Six pins of a 63 A plug need a floor that places them and takes their pull. Take its rear face as datum, angles from the top, anticlockwise seen from behind. Shanks of 7.95 mm stand at 36, 108, 252 and 324 degrees and one of 9.95 mm at 180, all at radius 18.25; one of 5.95 mm is central. Behind the datum they widen to hexagons, 13 mm across flats (centre 8 mm), with 0.4 mm root radii, and each main pin pulls forward with 55 N on unplugging. The housing offers a 61.5 mm bore, 3 mm deep in front of the datum, and behind it a ledge in a 74 mm recess, with 6 mm posts at radius 34.2 at -144, -54, 54 and 126 degrees. A cover lies 7 mm behind and needs locating; its pockets round the hexagons, 17.5 mm across flats (centre 12.8 mm), reach forward to 0.2 mm from the datum. Clearance is 5.5 mm, creepage 6.3 mm. Yearly need: 30,000.

Warm pins and a repeated pull call for a stiff, flame-retardant insulator: glass-filled PA6, injection moulded in a straight pull with all six core pins in one mould half, so the hole pattern does not depend on how the halves meet.

The floor is 3 mm thick and fills the housing's bore. A rim 73.6 mm across rests on the ledge and passes the 275 N into the housing. Cut-outs in the rim fit the uneven posts, so it goes in one way.

Holes are 8.1, 10.1 and 6.1 mm, leaving the pins a little float, and are countersunk to clear the root radii so that the hexagons seat flat. Barriers 7 mm high and 1.4 mm thick part the terminals and lengthen the surface path; the cover rests on them. Two 3 mm dowels at radius 27.5 locate it.

The part in CadQuery (millimetres):

```python
"""Contact carrier."""

from math import cos, radians, sin, tan
import cadquery as cq

DRAFT = 0.6
SLOPE = tan(radians(DRAFT))
PLAY, FIT = 0.2, 0.1
KEY_ANGLE = 180
BORE_R = 61.5 / 2
SHROUD_DEPTH = 67
PIN_CIRCLE_R, POLES = 36.5 / 2, 5
PHASE_D = 8
EARTH_D = 10
PILOT_D = 6
ROOT_R = 0.4
CHAMFER = 0.5
FLANGE_Z = 66.5
FLANGE_T = 3.5
POST_CIRCLE_R, POST_R, POST_L = 34.2, 3, 7  # the housing's posts, to which the cover is screwed
POST_ANGLES = (-144, -54, 54, 126)  # uneven, so that the carrier goes in one way only
SPIGOT_R = 37
CARRIER_RIM_T, CARRIER_WELL_R = 3, 27.5
BARRIER_R, BARRIER_T = 9, 1.4
DOWEL_D, DOWEL_ANGLES = 3, (-72, 72)
COVER_T = 2.5
FLOOR_AT = FLANGE_Z + FLANGE_T
FLOOR_T = FLOOR_AT - SHROUD_DEPTH


def turned(*corners):
    """A solid turned about the z axis from a profile through corners (r, z)."""
    return cq.Workplane("XZ").polyline(corners).close().revolve(360, (0, 0, 0), (0, 1, 0))


def round_edge(body, r, radius):
    """Fillet the circular edge of radius r."""
    return body.edges("%CIRCLE").filter(lambda e: abs(e.radius() - r) < 1e-3).fillet(radius)


def polar(r, angle):
    return r * cos(radians(angle)), r * sin(radians(angle))


POLE_PLACES = [polar(PIN_CIRCLE_R, KEY_ANGLE + i * 360 / POLES) for i in range(POLES)]  # earth first
DOWEL_PLACES = [polar(CARRIER_WELL_R, angle) for angle in DOWEL_ANGLES]


def posts(r, height):
    """The housing's posts, which run out into its wall; they cut the rim."""
    post = (
        cq.Workplane("XY")
        .center(POST_CIRCLE_R + POST_R / 2, 0)
        .slot2D(POST_R + 2 * r, 2 * r)
        .extrude(height)
    )
    return [post.rotate((0, 0, 0), (0, 0, 1), angle) for angle in POST_ANGLES]


# Holds the pins on their circle and takes their pull
plug_r, rim_r = BORE_R - PLAY, SPIGOT_R - PLAY
carrier = turned(
    (0, -FLOOR_T), (plug_r - 0.1, -FLOOR_T), (plug_r, 0), (rim_r, 0), (rim_r, CARRIER_RIM_T),
    (CARRIER_WELL_R + 0.3, CARRIER_RIM_T), (CARRIER_WELL_R, 0), (0, 0),
)
carrier = round_edge(carrier, plug_r - 0.1, 0.5)
carrier = round_edge(carrier, CARRIER_WELL_R + 0.3, 1)
carrier = round_edge(carrier, CARRIER_WELL_R, 0.8)

# Barriers round the pilot and between the poles; the cover bears on them
lean = POST_L * SLOPE
ring = turned(
    (BARRIER_R - BARRIER_T, 0), (BARRIER_R, 0), (BARRIER_R - lean, POST_L),
    (BARRIER_R - BARRIER_T + lean, POST_L),
)
ribs = (
    cq.Workplane("XY")
    .polarArray(BARRIER_R - BARRIER_T / 2, 0, 360, POLES)
    .rect(plug_r - BARRIER_R, BARRIER_T, centered=(False, True))
    .extrude(POST_L, taper=DRAFT)
)
carrier = carrier.union(ring).union(ribs)

dowel_top = POST_L + COVER_T
dowel = turned(
    (0, 0), (DOWEL_D / 2 + lean, 0), (DOWEL_D / 2, POST_L), (DOWEL_D / 2, dowel_top - CHAMFER),
    (DOWEL_D / 2 - CHAMFER, dowel_top), (0, dowel_top),
)
for x, y in DOWEL_PLACES:
    carrier = carrier.union(dowel.translate((x, y, 0)))

for places, d in ((POLE_PLACES[:1], EARTH_D), (POLE_PLACES[1:], PHASE_D), ([(0, 0)], PILOT_D)):
    carrier = (
        carrier.copyWorkplane(cq.Workplane("XY"))
        .pushPoints(places)
        .cskHole(d + FIT, d + FIT + 2 * ROOT_R, 90, FLOOR_T)
    )

for post in posts(POST_R + FIT, CARRIER_RIM_T):
    carrier = carrier.cut(post)

result = carrier
```
